The shaft of a stepper motor carries 8.5 N·m, with 220 N sideways at 20 mm in front of the mounting face and 60 N axially. Depths are behind that face. In front of it the customer needs 14 mm h7 × 30 mm with a 5 × 5 × 25 mm key. Two bearings, 17 mm bore and 12 mm wide with inner rings 24.4 mm across, start at 6 and 112 mm. Between them, from 24.5 mm, comes an 85 mm row of glued steel cores and magnets. The cores' bore is 20 mm, with a tab 3.96 mm wide that reaches in to 8.8 mm from the axis. The magnets are charged lengthwise, so flux must not short-cut through their bores. The rotor slides on from the rear and is ground on this part. The rear cap's floor is at 127.2 mm. The yearly need is 20,000.

Magnetic steel through the magnets' bores would bypass them, so the shaft is non-magnetic stainless 303, which also turns freely. It is turned from bar, milled and ground between centres; the same centre holes later carry the rotor for grinding.

Diameters step so that everything goes on from the ends: 14 mm at the end, 17.005 mm journals for a light press fit, and a 19.96 mm rotor seat that leaves 0.04 mm for glue. A 23 mm collar between front bearing and rotor gives both a shoulder and stays below the inner ring's outside. Grooves 2 mm wide and 0.2 mm deep let the grinding wheel run out at the shoulders.

The front keyway is 3 mm deep and 4.97 mm wide, to grip the key. The 11 mm circle under it sees 16 × 8,500 / (π × 11³) = 33 MPa in torsion. A second keyway, 4 mm wide and 1.3 mm deep, is open to the rear for the tabs.

CAD program (CadQuery, mm):

```python
"""Shaft. z = 0 is the mounting face and z points toward the customer's end, so a depth behind the face is a negative z."""

import cadquery as cq

FRONT_L = 21.5
STACK_L = 92  # the stator's steel, between the motor's two end caps
STACK_END = FRONT_L + STACK_L
SPIGOT_H = 2  # the hub of each end cap reaches so far into the stator's bore
LEAD_IN = 0.5
EDGE_BREAK = 0.3
ROTOR_START = FRONT_L + SPIGOT_H + 1  # 1 clear of the front hub and 2 of the rear one
CORE_BORE = 20
TAB_W = 4
GLUE_GAP = 0.04
BEARING_BORE = 17
BEARING_W = 12
FRONT_BEARING = 6  # depth of its front face
REAR_BEARING = STACK_END - SPIGOT_H + LEAD_IN
SHAFT_D, SHAFT_OUT = 14, 30  # h7 shaft end, keyed to DIN 6885
SHAFT_CHAMFER = 0.6
JOURNAL_D = BEARING_BORE + 0.005  # k5 seat for the 6203
COLLAR_D = 23
SEAT_D = CORE_BORE - GLUE_GAP
SHAFT_END = REAR_BEARING + BEARING_W
RELIEF_W, RELIEF_DEPTH = 2, 0.2  # run-out for the grinding wheel
CENTRE_D, CENTRE_MOUTH, CENTRE_DEPTH = 2.5, 5.3, 5.5  # DIN 332 A 2.5 centre hole
KEY_W, KEY_L, KEYWAY_DEPTH = 5, 25, 3
KEYWAY_W = KEY_W - 0.03  # P9, which grips the key
CORE_KEYWAY_DEPTH = 1.3

c, out, journal, collar, seat = SHAFT_CHAMFER, SHAFT_D / 2, JOURNAL_D / 2, COLLAR_D / 2, SEAT_D / 2
front_shoulder = FRONT_BEARING + BEARING_W
shaft = (
    cq.Workplane("XZ")
    .polyline([
        (0, SHAFT_OUT), (out - c, SHAFT_OUT), (out, SHAFT_OUT - c), (out, 0), (journal - c, 0), (journal, -c), (journal, -front_shoulder),
        (collar - EDGE_BREAK, -front_shoulder), (collar, -front_shoulder - EDGE_BREAK), (collar, -ROTOR_START), (seat, -ROTOR_START),
        (seat, EDGE_BREAK - REAR_BEARING), (seat - EDGE_BREAK, -REAR_BEARING), (journal, -REAR_BEARING), (journal, c - SHAFT_END), (journal - c, -SHAFT_END), (0, -SHAFT_END),
    ])
    .close()
    .revolve(360, (0, 0, 0), (0, 1, 0))
)
for radius, z in ((out, 0), (journal, -front_shoulder), (seat, -ROTOR_START - RELIEF_W), (journal, -REAR_BEARING - RELIEF_W)):
    relief = cq.Workplane("XY", origin=(0, 0, z)).circle(radius + 1).circle(radius - RELIEF_DEPTH).extrude(RELIEF_W)
    shaft = shaft.cut(relief)

for end in (">Z", "<Z"):
    shaft = shaft.faces(end).workplane(origin=(0, 0, 0)).cskHole(CENTRE_D, CENTRE_MOUTH, 60, CENTRE_DEPTH)

# keyway, open at the end
keyway = (
    cq.Workplane("XZ", origin=(0, out - KEYWAY_DEPTH, SHAFT_OUT))
    .slot2D(2 * KEY_L + KEYWAY_W, KEYWAY_W, 90)
    .extrude(-out)
)
# keyway for the cores' tabs
core_keyway = (
    cq.Workplane("XZ", origin=(0, seat - CORE_KEYWAY_DEPTH, -REAR_BEARING))
    .slot2D(2 * (REAR_BEARING - ROTOR_START) + TAB_W, TAB_W, 90)
    .extrude(-COLLAR_D)
)

result = shaft.cut(keyway).cut(core_keyway)
```
